A toy snake's tongue slides 5 mm in and out, and this part turns the wheel axle's rotation into that stroke, at about 210 rpm. Measured outward from the gearbox's middle, the tongue's root, a yoke, fills -1 to 1 mm, is backed by a rib of the gearbox at -1.15 mm and has a cross slot 2.1 mm wide, a 14-tooth pinion of module 0.3, 20 degrees, shifted +0.3, lies at 1.8 to 4.0 mm with its axis 7.5 mm away, and a fixed post, 2.73 mm across at its tip and 2.8 mm at its root, runs from 1.3 mm to a shoulder at 4.9 mm. When a child holds the tongue the pinion gives up to 10.5 mN m, the gear has a round room of 6 mm radius out to 3.4 mm, and 200,000 are needed a year.

The centre distance calls for 2 x 7.5/0.3 - 14 = 36 teeth. Half of the 5 mm stroke sets the pin 2.5 mm off the axis. Gear, hub and pin are one acetal moulding, which slides well on the post and in the slot.

The toothed disc lies at 1.2 to 3.0 mm. It lies 0.2 mm from the tongue's root, which keeps the gear on its post, and still overlaps the pinion by 1.2 mm. The hub runs out to a narrow thrust ring at 4.8 mm, 0.1 mm from the shoulder, and the gate hides on the step behind that ring. A 2.9 mm bore runs on the post.

The pin is 1.8 mm across and 1.8 mm long. Held at mid-stroke, the tongue loads it with 10.5 x 36/14/2.5 = 10.8 N, about 1 mm from its root: 10.8/0.573 = 19 MPa in bending. Near the ends of the stroke the force is higher, and that case must be tested.

CAD program (CadQuery, mm):

```python
"""Crank gear. It runs between the shoulder of its post and the tongue's yoke; the gate lies on the step behind its thrust ring."""

import math
import cadquery as cq

GATE_SUNK = 0.25
MODULE, SHIFT, BACKLASH = 0.3, 0.3, 0.06
PINION_TIP, DEDENDUM = 0.9, 1.35  # in modules; the deep roots leave room for the play of the bores
CRANK_TEETH = 36
CRANK_Y, CRANK_THROW, CRANK_POST, CRANK_HUB, CRANK_HUB_D, CRANK_THRUST = 1.2, 2.5, 2.8, 3.6, 5.4, 3.9
CRANK_FACE = 1.8
CRANK_PIN, CRANK_PIN_L = 1.8, 1.8  # it ends 0.4 inside the yoke, and so clears the rib behind it with all end play taken up


def toward(start, distance, angle):
    return (start[0] + distance * math.cos(math.radians(angle)), start[1] + distance * math.sin(math.radians(angle)))


def tooth_shift(teeth):
    return SHIFT if teeth < 17 else -SHIFT


def tip_radius(teeth):
    return MODULE * (teeth / 2 + (PINION_TIP if teeth < 17 else 1) + tooth_shift(teeth))


def gear_outline(teeth, z=0.0):
    """Involute teeth of 20 degrees, the first on +x."""
    pressure, shift = math.radians(20), tooth_shift(teeth)
    pitch, tip = MODULE * teeth / 2, tip_radius(teeth)
    base, root = pitch * math.cos(pressure), pitch - MODULE * (DEDENDUM - shift)
    involute = lambda r: math.tan(angle := math.acos(min(1, base / r))) - angle
    thickness = MODULE * (math.pi / 2 + 2 * shift * math.tan(pressure)) - BACKLASH
    half = lambda r: math.degrees(thickness / 2 / pitch + involute(pitch) - involute(r))
    radii = (root, (max(base, root) + tip) / 2, tip)
    outline = cq.Workplane("XY", origin=(0, 0, z)).moveTo(*toward((0, 0), root, -half(root)))
    for k in range(teeth):
        rising, falling = ([toward((0, 0), r, 360 * k / teeth + way * half(r)) for r in radii] for way in (-1, 1))
        following = toward((0, 0), root, 360 * (k + 1) / teeth - half(root))
        outline = (
            outline.threePointArc(rising[1], rising[2])
            .lineTo(*falling[2])
            .threePointArc(falling[1], falling[0])
            .lineTo(*following)
        )
    return outline.close()


hub = (
    cq.Workplane("XY", origin=(0, 0, CRANK_Y))
    .circle(CRANK_HUB_D / 2)
    .extrude(CRANK_HUB - GATE_SUNK)
)
thrust = cq.Workplane("XY", origin=(0, 0, CRANK_Y)).circle(CRANK_THRUST / 2).extrude(CRANK_HUB)
pin = (
    cq.Workplane("XY", origin=(CRANK_THROW, 0, CRANK_Y))
    .circle(CRANK_PIN / 2)
    .extrude(-CRANK_PIN_L)
    .faces("<Z")
    .chamfer(0.2)
)

gear = (
    gear_outline(CRANK_TEETH, CRANK_Y)
    .extrude(CRANK_FACE)
    .union(hub)
    .union(thrust)
    .union(pin)
    .faces(">Z")
    .workplane(origin=(0, 0, 0))
    .hole(CRANK_POST + 2 * 0.05)
)

result = gear
```
